Bottom pan of a radio-controlled teaching car, 1.1 kg loaded, driven into walls at 2.3 m/s in the slowest of its five belt steps and at up to 9.2 m/s in the fastest; 200 a year. Millimetres from the car's middle: x rearward, y right, z above ground.
- Gear cases: 2.2 tapping screws at (±101.5±18, ±10.3), z 36; 3 mm peg at (±101.5, 0).
- Lower arms, 19.8 long at each axle, hinge along x at y ±15, z 29, on 2 mm pins threaded 2.6 under the outer head.
- Housing, z 46.5: 2.6 tapping screws at (−18,−51.5), (52.4,−51.5), (−46,36), (56,−17.5); rest at (61.5,31).
- Board, z 27: (18±28.5, −20.5±17.5). Switch, z 27.5: (−36±9.5, −28), slider downward.
- Steering posts, z 24: (−64,±18). Servo mount: (−44.9,7), (−13.9,7); its rear leg ends at x −10.85.
- Battery 56×30×15 at (21,22), 2.1 foam ahead and beside, drawn out rightward; door's M3 screw from below at (21,43.3).
- Spur gear, 38.5 across, x 74 to 80, axis z 43.

So many seats at different heights, on a pan that gets rammed, point to one moulding in 30% glass-filled nylon. The floor is 2 mm thick with its top at z 23, which leaves 0.75 mm under the spur gear. Side walls up to z 28.5 stiffen it, with 1 mm radii at their feet, and a lip across the nose meets table legs. In the fastest belt step that is a blow of 47 J, against 2.9 J in the slowest, and nothing here shows that the nose stands it: ram a first moulding into a table leg at 9.2 m/s, and keep the cars to the slowest step until one has held.

I keep the mould free of slides. Walls and posts draw upward with 0.7 degrees of draft. The inner hinge lugs get their holes from two blades that meet in them; the outer lugs are drilled for the pins' threads. Tall posts are hollowed from below so that they don't sink. The two housing posts at y −51.5 lie outside the wall, so they stand on ribbed brackets.

The battery's nest opens through the right wall, where a small ear takes the door's screw. The 0.8 mm radius at the foot of the nest's front rib reaches x −11.5, under the servo mount's rear leg, which would stand 0.3 mm high on it with a square edge. I keep the radius, as a sharp corner would weaken the rib's foot, and ask the mount's designer to bevel that leg's lower rear edge by 1 mm. The leg then meets the floor only up to x −11.85, 0.35 mm short of the radius. Two upright ribs guard the spur's sides.

The model, in build123d:

```python
"""Tub."""

from math import dist, radians, tan
from build123d import *

DRAFT, SHUT_OFF = 0.7, 3  # degrees, on moulded walls and where the halves of a mould shut on each other
PLAY = 0.1
PILOT, CLEAR = 1.7, 2.4  # holes for 2.2 tapping screws
PILOT_26 = 2.1
HINGE_BORE = 2.2
HINGE_THREAD = (2.6, 4.6)  # diameter and length, under the head of a lower arm's hinge pin; the rest of the pin is plain
WHEELBASE = 203
DRIVE_Z = 43  # centre shaft and differentials
ARM_IN = (15, 29)
ARM_U = (-9.8, 10)
CASE_SCREW, CASE_BOSS_H = (18, 10.3), 7
SPUR_X = 74
SPUR_W = 6
CLEAR_M3 = 3.4
HOUSING_X = (-58.5, 66)
WALL = 4
INNER_X = (HOUSING_X[0] + WALL, HOUSING_X[1] - WALL)
BASE_Z = 46.5
PARTITION_X = -31.7
BAY_X = (PARTITION_X + WALL + INNER_X[1]) / 2  # middle of the large bay
HOUSING_SCREWS = [*[(BAY_X + s * 35.2, -51.5) for s in (-1, 1)], (-46, 36), (56, -17.5)]
HOUSING_REST = (61.5, 31)  # a post without a screw under the fourth corner
POST_X = -64
POST_Y = 18
POST_FROM = 24
SERVO = (26, 26, 12.8)
SERVO_X = -36
SERVO_Y = 22
EAR_SPAN = 31
EAR_BACK = 6
MOUNT_W = 12
TUB_Z, TUB_T, TUB_RIM, TUB_Y = 21, 2, 28.5, 45
FLOOR_Z = TUB_Z + TUB_T
HOUSING_POST_D, BRACKET_WEB, BRACKET_RIB, BRACKET_FOOT = 6, 2.8, 6.2, TUB_RIM + 4  # the near posts hang on brackets
PACK, PACK_AT, RIB_T = (56, 30, 15), (21, 22), 1.6
PAD, PAD_SQUEEZE = (28, 10, 3), 0.9  # foam ahead of, beside and over the pack takes up its scatter and swelling
PAD_ROOM = PAD[2] - PAD_SQUEEZE
NEST_X = PACK_AT[0] - PACK[0] / 2 - PAD_ROOM, PACK_AT[0] + PACK[0] / 2
NEST_Y = PACK_AT[1] - PACK[1] / 2 - PAD_ROOM, PACK_AT[1] + PACK[1] / 2 + PAD_ROOM
DOOR_SCREW = (PACK_AT[0], NEST_Y[1] + 4.2)
INSERT = (4, 4)
SERVO_MID = SERVO_X + SERVO[0] / 2 - SERVO[2] / 2
EAR_X = [SERVO_MID + s * EAR_SPAN / 2 for s in (-1, 1)]
MOUNT_SCREWS = [(x, SERVO_Y - EAR_BACK - MOUNT_W + 3) for x in EAR_X]
BOARD_AT = (18, -20.5, 27)
BOARD_HOLE = (28.5, 17.5)
SWITCH_AT = (-36, -28, 27.5)
SWITCH_SPAN = 19
CENTRED_UP = (Align.CENTER, Align.CENTER, Align.MIN)
CUT = Mode.SUBTRACT
BOTH = (-1, 1)
HERE = ((0, 0, 0),)


def outline(points, plane=Plane.XY, radius=0):
    """A polygon on a plane, with rounded corners if a radius is given. It runs anticlockwise, as a drafted extrude needs."""
    area = sum(a[0] * b[1] - a[1] * b[0] for a, b in zip(points, [*points[1:], points[0]]))
    with BuildSketch(plane) as s:
        Polygon(*(points if area > 0 else points[::-1]), align=None)
        if radius:
            fillet(s.vertices(), radius)
    return s.sketch


def mirrored(half):
    """A whole outline from the points of its half on the positive side of the second axis."""
    return [*half, *[(a, -b) for a, b in reversed(half)]]


def rod(d, start, end, mode=Mode.ADD, draft=0, at=HERE):
    """A round boss or hole between two points, repeated at each offset; with draft it narrows toward its end."""
    length = dist(start, end)
    with Locations(*at), Locations(Plane(start, z_dir=Vector(end) - Vector(start))):
        if draft:
            Cone(d / 2, d / 2 - length * tan(radians(draft)), length, align=CENTRED_UP, mode=mode)
        else:
            Cylinder(d / 2, length, align=CENTRED_UP, mode=mode)


def block(xs, ys, zs, mode=Mode.ADD, draft=0, at=HERE):
    """A block between two values on each axis, repeated at each offset; with draft it narrows toward the second z."""
    with BuildSketch(Plane.XY.offset(zs[0])) as s:
        with Locations(*at), Locations((sum(xs) / 2, sum(ys) / 2)):
            Rectangle(abs(xs[1] - xs[0]), abs(ys[1] - ys[0]))
    extrude(s.sketch, zs[1] - zs[0], taper=draft, mode=mode)


def corners(points):
    """A sketch's vertices at these points."""
    return [v for v in vertices() if any(dist((v.X, v.Y), point) < 0.01 for point in points)]


def around(middle, size):
    return middle - size / 2, middle + size / 2


def tub_posts():
    """(places, top, diameter, pilot, depth) of each kind of screw post on the tub's floor."""
    case = [(end * WHEELBASE / 2 + u * CASE_SCREW[0], s * CASE_SCREW[1]) for end in BOTH for u in BOTH for s in BOTH]
    return [(case, DRIVE_Z - CASE_BOSS_H, 4.9, PILOT, 9),
            (board_holes(), BOARD_AT[2], 4.8, PILOT, 6),
            ([(SWITCH_AT[0] + s * SWITCH_SPAN / 2, SWITCH_AT[1]) for s in BOTH], SWITCH_AT[2], 4.6, PILOT, SWITCH_AT[2] - TUB_Z),
            ([*HOUSING_SCREWS[2:], HOUSING_REST], BASE_Z, HOUSING_POST_D, PILOT_26, 8.5)]


def board_holes():
    return [(BOARD_AT[0] + a * BOARD_HOLE[0], BOARD_AT[1] + b * BOARD_HOLE[1]) for a in BOTH for b in BOTH]


INNER_LUG = ARM_U[0] - 2 * PLAY - 5.2, ARM_U[0] - 2 * PLAY  # lugs on each side of a lower arm, measured like ARM_U from the axle toward that end of the car
OUTER_LUG = ARM_U[1] + 2 * PLAY, ARM_U[1] + 2 * PLAY + HINGE_THREAD[1]
LUG_PLACES = [Pos(end * WHEELBASE / 2, s * ARM_IN[0]) * Rot(0, 0, 90 - 90 * end) for end in BOTH for s in BOTH]


def lug_slot(way):
    """Half an inner lug's hole, open upward (1) or downward (-1): the two halves of the mould meet in it and form the hole.
    Its sides and both its ends lean, as steel shuts on steel there."""
    z, r, middle = ARM_IN[1], HINGE_BORE / 2, sum(INNER_LUG) / 2
    reach, half = z - TUB_Z, INNER_LUG[1] - middle
    lean = reach * tan(radians(SHUT_OFF))
    with BuildPart() as p:
        with BuildSketch(Plane.YZ.offset(middle)):
            add(outline([(-r, z), (r, z), (r + lean, z + way * reach), (-r - lean, z + way * reach)]))
            with Locations((0, z)):
                Circle(r)
        extrude(amount=2 * half, both=True)
        side = [(-lean, reach), (half + lean, reach), (half - lean, -reach), (lean, -reach)]
        extrude(outline([(middle + way * u, z + way * up) for u, up in side], Plane.XZ), 2 * r, both=True, mode=Mode.INTERSECT)
    return p.part


def along_floor(*runs):
    """The edges on the tub's floor that follow these runs of points."""
    lines = [Wire.make_polygon([(x, y, FLOOR_Z) for x, y in run], close=False) for run in runs]
    level = edges().filter_by(Plane.XY).filter_by_position(Axis.Z, FLOOR_Z - PLAY, FLOOR_Z + PLAY)
    return [edge for edge in level if any(all(line.distance_to(edge @ t) < 0.3 for t in (0, 0.5, 1)) for line in lines)]


drilled = True

rim = [(-68, 23), (-52, TUB_Y), (56, TUB_Y), (66, 36.5), (79, 36.5), (85.5, 19)]
inner = [(-66, 22.2), (-50.9, TUB_Y - TUB_T), (55.2, TUB_Y - TUB_T), (65.2, 34.5), (77.5, 34.5), (83.3, 19)]
front = [(-133, 13), (-129, 19), (-111, 19), (-109, 12), (-94.5, 12), (-92.5, 19), (-78, 22)]
rear = [(92.5, 19), (94.5, 12), (109, 12), (111, 19), (118, 19), (123, 13)]
with BuildPart() as lugs:  # one pair, for a lower arm
    for us in (INNER_LUG, OUTER_LUG):
        block(us, around(0, 6.4), (FLOOR_Z, ARM_IN[1] + 3), draft=DRAFT)
    if drilled:
        rod(PILOT_26, (OUTER_LUG[0], 0, ARM_IN[1]), (OUTER_LUG[1], 0, ARM_IN[1]), CUT)
slots = [lug_slot(way) for way in BOTH]
with BuildPart() as bracket:  # the housing's near posts stand outside the wall
    y, half, lean = HOUSING_SCREWS[0][1], BRACKET_WEB / 2, (BRACKET_FOOT - FLOOR_Z) * tan(radians(SHUT_OFF))
    extrude(outline([(-TUB_Y, FLOOR_Z), (BRACKET_RIB - TUB_Y, FLOOR_Z), (BRACKET_RIB - PLAY - TUB_Y, BRACKET_FOOT),
                     (-PLAY - TUB_Y, BRACKET_FOOT)], Plane.YZ), BRACKET_WEB, both=True)
    flanks = mirrored([(FLOOR_Z, half + lean), (BRACKET_FOOT, half)])  # they lean as the mould's shut-off does
    extrude(outline([(x, z) for z, x in flanks], Plane.XZ), 2 * TUB_Y, mode=Mode.INTERSECT)
    block(around(0, BRACKET_WEB), (y, BRACKET_RIB - PLAY - TUB_Y), (BRACKET_FOOT, BASE_Z - 2), draft=DRAFT)
    rod(HOUSING_POST_D, (0, y, BRACKET_FOOT), (0, y, BASE_Z), draft=DRAFT)
    rod(PILOT_26, (0, y, BASE_Z), (0, y, BRACKET_FOOT), CUT)
with BuildPart() as p:
    extrude(outline(mirrored(front + rim + rear), Plane.XY.offset(TUB_Z), 2.5), TUB_T)
    # Side walls and bumper lip; inside, walls and the nest's ribs meet the floor in a radius of half their thickness
    floor = Plane.XY.offset(FLOOR_Z)
    runs = [[(x, s * (y - 0.3)) for x, y in inner] for s in BOTH]  # where a wall's inner face meets the floor
    for s, run in zip(BOTH, runs):
        outer = [(x, s * (y - 0.3)) for x, y in rim]
        with BuildSketch(floor) as wall:
            add(outline(outer + run[::-1]))
            fillet(corners(outer), 0.8)
            fillet(corners(run[1:-1]), TUB_T)
        extrude(wall.sketch, TUB_RIM - FLOOR_Z, taper=DRAFT)
    lip = mirrored([(-132.6, 12.6), (-128.6, 18.6), (-126.6, 18.6), (-130.6, 12)])
    with BuildSketch(floor) as bumper:
        add(outline(lip))
        fillet(corners(lip[3:-3]), TUB_T)
    extrude(bumper.sketch, 4, taper=DRAFT)
    fillet(along_floor(*runs, lip[2:-2]), TUB_T / 2)
    # The battery's nest opens through the far wall, where an ear takes the door's screw
    (fore, aft), back = NEST_X, NEST_Y[0] - RIB_T
    block((fore - RIB_T / 2, aft + RIB_T / 2), (NEST_Y[1], TUB_Y), (FLOOR_Z, TUB_RIM), CUT)
    with BuildSketch(floor) as nest:
        add(outline([(fore - RIB_T, TUB_Y - 0.3), (fore - RIB_T, back), (aft + RIB_T, back), (aft + RIB_T, NEST_Y[0]),
                     (fore, NEST_Y[0]), (fore, TUB_Y - 0.3)]))
        fillet(corners([(fore, NEST_Y[0])]), RIB_T)
    extrude(nest.sketch, PAD[1] + 2, taper=DRAFT)
    block((aft, aft + RIB_T), (back, TUB_Y - 0.3), (FLOOR_Z, TUB_RIM), draft=DRAFT)  # low, so that the leads pass over it
    ribs = [(fore - RIB_T, TUB_Y - TUB_T), (fore - RIB_T, back), (aft + RIB_T, back), (aft + RIB_T, TUB_Y - TUB_T)]
    fillet(along_floor(ribs), RIB_T / 2)  # the servo mount's rear leg needs a 1 mm bevel to clear this
    fillet(along_floor([(fore, TUB_Y), (fore, NEST_Y[0]), (aft, NEST_Y[0])]), RIB_T / 2)  # the pack's end seats in a square corner
    block(around(DOOR_SCREW[0], 14), (NEST_Y[1], DOOR_SCREW[1] + INSERT[0]), (TUB_Z, FLOOR_Z))
    rod(CLEAR_M3, (*DOOR_SCREW, TUB_Z), (*DOOR_SCREW, FLOOR_Z), CUT)
    # The guard round the spur
    block((SPUR_X - 1, SPUR_X + SPUR_W + 1), around(0, 2.4), (FLOOR_Z, DRIVE_Z - 1), draft=DRAFT,
          at=[(0, s * 21.5) for s in BOTH])
    # Holes for the servo's mount, slot for the switch, pads for the steering posts, holes for the gear cases' pegs
    rod(CLEAR, (0, 0, TUB_Z), (0, 0, FLOOR_Z), CUT, at=MOUNT_SCREWS)
    block(around(SWITCH_AT[0], 8), around(SWITCH_AT[1], 4.5), (TUB_Z, FLOOR_Z), CUT)
    pads = [(POST_X, s * POST_Y) for s in BOTH]
    rod(7, (0, 0, FLOOR_Z), (0, 0, POST_FROM), at=pads)
    rod(CLEAR, (0, 0, TUB_Z), (0, 0, POST_FROM), CUT, at=pads)
    rod(3.1, (0, 0, TUB_Z), (0, 0, FLOOR_Z), CUT, at=[(end * WHEELBASE / 2, 0) for end in BOTH])
    # Screw posts; the tall ones are cored from below
    for places, top, d, pilot, depth in tub_posts():
        with BuildPart(mode=Mode.PRIVATE) as hollow:
            rod(pilot, (0, 0, top), (0, 0, top - depth))
            if top - depth > FLOOR_Z + 2:
                rod(d - 2.2, (0, 0, TUB_Z), (0, 0, top - depth - 1.2), draft=2 * DRAFT)
        rod(d, (0, 0, TUB_Z), (0, 0, top), draft=DRAFT, at=places)
        with Locations(*places):
            add(hollow.part, mode=CUT)
    with Locations(*LUG_PLACES):
        add(lugs.part)
        for slot in slots:
            add(slot, mode=CUT)
    with Locations(*[(x, 0) for x, _ in HOUSING_SCREWS[:2]]):
        add(bracket.part)

result = p.part
```
